A 4 mm aluminium rocker at the elbow of a small robot arm passes the level from one rod to the next, and this part lets it turn freely on the elbow's sleeve without tilting. With the rocker's near face as zero and its 15 mm bore running to +4 mm, one rod pulls with up to 31 N in the plane at +7 mm and sweeps over the bore from +5 mm on, while the other pulls with 17 N at −3 mm. Two flanged ball bearings (8 × 12 × 3.5 mm, flange 13.6 × 0.8 mm) run on the sleeve, whose collar meets the near one at −6.1 mm; the yearly need is 300.

Both rods pull beside the plate, so a single bearing in 4 mm of aluminium would cock. The hub carries the two bearings with their middles 6.6 mm apart, and the 31 N then loads the far one with 31 × 11.35 / 6.6 = 53 N, which is little for its size.

The hub runs from −5.3 to +3.2 mm. It ends 0.8 mm short of the rocker's far face, so the bearing's flange lies flush in the 15 mm bore and the rod sweeps past with 1 mm to spare. The near flange comes to −6.1 mm, against the collar.

A 17 mm body gives a 1 mm shoulder that sets the hub square on the plate. The 14.98 mm seat is bonded, as its wall is only 1.5 mm and a press would close the 11.99 mm bearing bore. Free-cutting steel keeps that thin wall stiff. The hub is turned and reamed from bar, faced to length and blackened.

The model, in CadQuery:

```python
"""Rocker hub. Bonded into the rocker up to its shoulder (z = 0), as a press would close its bore; its two bearings take the tilt of the rods' pull."""

import cadquery as cq

SLIP = 0.02
SNUG = 0.01
END_PLAY = 0.1
CHAMFER = 0.3
SHEET = 2.5
UPPER_W = 40
FORE_W = 30
LINK_T = 4
ROCKER_Y = -4.5
AXLE_BEARING = (8, 12, 3.5, 13.6, 0.8)  # MF128 at elbow and wrist
AXLE_W = AXLE_BEARING[2]
AXLE_LIP = AXLE_BEARING[4]
AXLE_SUNK, AXLE_SEAT = AXLE_W - AXLE_LIP, AXLE_BEARING[1] - SNUG
ROCKER_SEAT_D = 15
ROCKER_HUB_D = 17
UPPER_IN = UPPER_W / 2 - SHEET
BUSH_COLLAR = UPPER_IN - FORE_W / 2 - AXLE_LIP - END_PLAY
ROCKER_SLEEVE_L = FORE_W - 2 * (AXLE_SUNK + END_PLAY)
ROCKER_HUB_Y = (BUSH_COLLAR + AXLE_LIP - ROCKER_SLEEVE_L / 2, ROCKER_Y + LINK_T - AXLE_LIP)

seat, body, bore, c = (ROCKER_SEAT_D - SLIP) / 2, ROCKER_HUB_D / 2, AXLE_SEAT / 2, CHAMFER
low, top = (y - ROCKER_Y for y in ROCKER_HUB_Y)
hub = (
    cq.Workplane("XZ")
    .polyline([(bore, low + c), (bore + c, low), (body - c, low), (body, low + c), (body, 0), (seat, 0), (seat, top - c), (seat - c, top),
               (bore + c, top), (bore, top - c)])
    .close()
    .revolve(360, (0, 0), (0, 1))
)

result = hub
```
